- Front plate of a lifting head. It joins the lifting carriage to a crossbar that carries two glue valves, and takes customers' own tools on M4 and M5 screws.
- Datum: the carriage's centre, x right, y up.
- Carriage face: two arms, each 13 wide × 92 high, 104 across their outsides, with the cover in the 78 gap between them; M5 threads at x ±46, y ±38; 4 mm dowels, 4 mm proud, at (46, −8) and (−46, 8).
- Crossbar: in front of the plate, M5 threads facing back at x −40, 0 and 40, y −127. The bar reaches from y −143 to −119.
- A fixed cover lies 4 mm behind the plate's back, and the plate slides past it.
- Tools must lie flat on the front.
- Load: 30 N at the crossbar, 44 mm ahead of the carriage face.
- 600 a year.

Tools need a flat front and the cover passes close behind, so no screw head may stand out on either face. That sets the thickness. The carriage's M5 heads sink 5 mm into the front, and 8 mm of plate leaves 3 mm under them. The crossbar's three screws are countersunk from the back.

Strength is no issue: 30 N at 44 mm is 1.3 N m, and a section of 104 × 8 mm sees less than 2 MPa, even across its holes.

I mill it on both sides from 6061 plate, 104 × 195 mm, as wide as the carriage and long enough to back the bar's full height. Two 4.05 mm holes, 5 mm deep from behind, drop over the dowels, so a plate that has been off goes back square.

For tools it has 18 M5 and 10 M4 threads, tapped 5 mm deep from the front. With threads right through, a screw that reaches in further than 8 mm would come out behind, where it can catch the cover or push against the carriage. Here only the tap drill goes through, 4.2 mm for M5 and 3.3 mm for M4, so a screw that is too long jams at the end of the thread and leaves the tool loose, which shows from the front. A blind M5 hole doesn't fit: 5 mm of thread, 2.4 mm for the tap's lead and 1.3 mm for the drill's point make 8.7 mm. The tap's lead may be three threads at most, or it cuts on through the back. The manual must limit tool screws to the tool's thickness plus 5 mm, since one that is forced further spoils the thread. Anodising protects it from handling and glue.

CAD program (build123d, mm):

```python
"""Head plate."""

import math
from build123d import *

LEFT, RIGHT, FRONT, BACK, DOWN, UP = (-1, 0, 0), (1, 0, 0), (0, -1, 0), (0, 1, 0), (0, 0, -1), (0, 0, 1)
UNDER = (Align.CENTER, Align.CENTER, Align.MAX)
SIDES = (-1, 1)


def frame(origin, x, z):
    return Plane(origin, x_dir=x, z_dir=z).location


def facing(way, points):
    """Places on a face, each with its z axis pointing out of that face."""
    return [Plane(point, z_dir=way).location for point in points]


def grid(way, xs, ys, zs):
    return facing(way, [(x, y, z) for x in xs for y in ys for z in zs])


def pair(half, middle=0):
    return middle - half, middle + half


def sunk(places, depth):
    return [place * Pos(0, 0, -depth) for place in places]


def behind(places, depth):
    """The same places on the far face, pointing out of it."""
    return [place * Rot(180, 0, 0) for place in sunk(places, depth)]


def on(base, places):
    return [base * place for place in places]


def within(base, places):
    return on(base.inverse(), places)


PITCH = {3: 0.5, 4: 0.7, 5: 0.8, 6: 1, 8: 1, 10: 1}  # M8 and M10 are fine threads
CLEARANCE = {3: 3.4, 4: 4.5, 5: 5.5, 6: 6.6}  # ISO 273, medium
COUNTERBORE = {3: 6, 4: 8, 5: 10}
COUNTERSINK = 2.24  # ISO 10642, times the thread
LEAD_IN = 0.3
SLIPPED = {4: 4.05, 5: 5.05, 6: 6.05}
BASE_D = 570
FLOOR = 5
MOTOR_END = 32
YOKE_T = 8
BELT_PITCH = 3
TEETH = 20
PITCH_R = TEETH * BELT_PITCH / (2 * math.pi)
BELT_LAND = PITCH_R - 0.38
CLAMP_L = 46
CLAMP_H = 16
CLAMP_TOP = 23.5
JAW_T = 8.8
JAW = frame((0, BELT_LAND - JAW_T, CLAMP_TOP - CLAMP_H / 2), RIGHT, BACK)
BUFFER_H = 10
SENSOR_L = 12
SENSOR_GAP = 5
RAIL_PITCH = 40
BLOCK_H = 16
BLOCK_SCREWS = grid(UP, pair(10), pair(12.5), [BLOCK_H])


class Slide:
    """One axis in its own frame: where its drive, rails, blocks and home sensor lie.

    Each end of the carriage has a buffer on posts of the lengths given; the travel ends where it meets the wall that closes the profile."""

    def __init__(self, length, centres, drive_y, carriage_l, posts, buffer_at, pose, rail_l, rail_y, rail_z, block_x, home_at_motor):
        back, forth = (carriage_l / 2 + sum(stack) + BUFFER_H for stack in posts)
        near, far = back - MOTOR_END, length - MOTOR_END - forth
        self.centres, self.posts, self.rail_l, self.ends = centres, posts, rail_l, (pose - near, pose - far)
        self.post_seats = [frame((side * carriage_l / 2, *buffer_at), BACK, (side, 0, 0)) for side in SIDES]
        self.drive, self.carriage = Pos(0, drive_y, 0), Pos(pose, 0, 0)
        self.idler, self.clamp = self.drive * Pos(centres, 0, 0), self.drive * self.carriage
        self.rails = [Pos((near + far) / 2, y, rail_z) for y in rail_y]
        self.rail_screws = [rail * hole for rail in self.rails for hole in rail_holes(rail_l)]
        self.blocks = [Pos(x, y, rail_z) for x in pair(block_x) for y in rail_y]
        self.block_screws = [block * hole for block in self.blocks for hole in BLOCK_SCREWS]
        look = (CLAMP_L + SENSOR_L) / 2 + SENSOR_GAP
        self.sensor = Pos(near - look, drive_y, FLOOR) if home_at_motor else Pos(far + look, drive_y, FLOOR) * Rot(0, 0, 180)
        self.flag = frame(JAW.position, LEFT if home_at_motor else RIGHT, FRONT)
        self.jack = facing(LEFT, [(-MOTOR_END, drive_y, FLOOR + YOKE_T / 2)])


def rail_holes(length):
    count = int((length - 12) // RAIL_PITCH) + 1
    return [Pos(RAIL_PITCH * (k - (count - 1) / 2), 0, 0) for k in range(count)]


BEAM_BACK = -29
LEDGE = 35
BEAM_RAIL = 24.5
BEAM_RIB = 27
CARRIAGE_L = 92
CARRIAGE_T = 8
CARRIAGE_Z = LEDGE + BLOCK_H
ARM_TOP = 75
HEAD_X = 90
Z_MOTOR_Z = 550
Z_L = 278
Z_FRAME = frame((HEAD_X, BASE_D + 2 * BEAM_BACK - ARM_TOP, Z_MOTOR_Z), DOWN, FRONT)
GANTRY_GUIDE = dict(drive_y=-4, carriage_l=CARRIAGE_L, buffer_at=(-29, CARRIAGE_Z + CARRIAGE_T / 2), rail_y=pair(BEAM_RAIL), rail_z=LEDGE, block_x=23)
Z = Slide(Z_L, centres=216, posts=([40], [20]), pose=126, rail_l=210, home_at_motor=True, **GANTRY_GUIDE)  # 100 of travel, 106 between the buffers; the valves' needles stop 2 above a bare table
X_DOWELS, Z_DOWELS = (facing(UP, [(side * x, side * y, ARM_TOP) for side in SIDES]) for x, y in ((BEAM_RIB, 44), (8, 46)))  # they square the Z body and the head plate
PLATE_W, PLATE_H, PLATE_T, PLATE_TOP = 104, 195, 8, 476
PLATE = frame((HEAD_X, Z_FRAME.position.Y - ARM_TOP, PLATE_TOP), RIGHT, FRONT)  # origin: the middle of its top back edge
PLATE_SCREWS = grid(UP, pair(38), pair(46), [ARM_TOP + PLATE_T])
TOOL_HOLES = {5: [(x, -5 - 22 * k) for x in (-21, 46) for k in range(4)] + [(x, y) for half, ys in ((33.5, (-103, -132, -162)), (31, (-114, -152))) for x in pair(half) for y in ys],
              4: [(-35, -17), (-23, -17)] + [(x, y) for x in (-19, -10, 10, 19) for y in (-160, -168)]}
TOOL_THREAD = 5  # tapped from the front, with a lead of three threads at most
BAR_D = 18
BAR = Pos(HEAD_X, PLATE.position.Y - PLATE_T - BAR_D / 2, PLATE_TOP - PLATE_H)
BAR_SCREWS = grid(BACK, (-40, 0, 40), [BAR_D / 2 + PLATE_T], [16])


def outline(points, mode=Mode.ADD):
    """A closed outline through (x, y) or (x, y, corner radius)."""
    if sum(a[0] * b[1] - a[1] * b[0] for a, b in zip(points, [*points[1:], points[0]])) < 0:
        points = points[::-1]
    face = Face(Wire.make_polygon([point[:2] for point in points]))
    for x, y, radius in (point for point in points if len(point) == 3):
        face = face.fillet_2d(radius, [face.vertices().sort_by_distance((x, y, 0))[0]])
    add(face, mode=mode)


def rectangle(xs, ys, radius=0, mode=Mode.ADD):
    (x0, x1), (y0, y1) = xs, ys
    outline([(x, y, radius) if radius else (x, y) for x, y in ((x0, y0), (x1, y0), (x1, y1), (x0, y1))], mode)


def holes(places, d, depth):
    with Locations(*places):
        Cylinder(d / 2, depth, align=UNDER, mode=Mode.SUBTRACT)


def countersinks(places, d, mouth):
    with Locations(*places):
        Cone(d / 2, mouth / 2, (mouth - d) / 2, align=UNDER, mode=Mode.SUBTRACT)


def reamed(places, d, depth):
    holes(places, d, depth)
    countersinks(places, d, d + 2 * LEAD_IN)


def tapped(places, m, depth, blind=False):
    holes(places, m, depth)
    if blind:
        holes(places, m - PITCH[m], depth + 3 * PITCH[m])


def clearance(places, m, depth, counterbore=0, countersunk=False):
    holes(places, CLEARANCE[m], depth)
    if counterbore:
        holes(places, COUNTERBORE[m], counterbore)
    if countersunk:
        countersinks(places, CLEARANCE[m], COUNTERSINK * m)


with BuildPart() as plate:
    with BuildSketch():
        rectangle(pair(PLATE_W / 2), (-PLATE_H, 0), 2)
    extrude(amount=PLATE_T)
    clearance(within(PLATE, on(Z_FRAME * Z.carriage, PLATE_SCREWS)), 5, PLATE_T, counterbore=5)
    clearance(within(PLATE, on(BAR, BAR_SCREWS)), 5, PLATE_T, countersunk=True)
    reamed(within(PLATE, on(Z_FRAME * Z.carriage, behind(Z_DOWELS, 0))), SLIPPED[4], 5)
    for m, points in TOOL_HOLES.items():
        places = facing(UP, [(x, y, PLATE_T) for x, y in points])
        tapped(places, m, TOOL_THREAD)
        holes(places, m - PITCH[m], PLATE_T)  # only the tap drill goes through, so a long screw jams inside the plate

result = plate.part
```
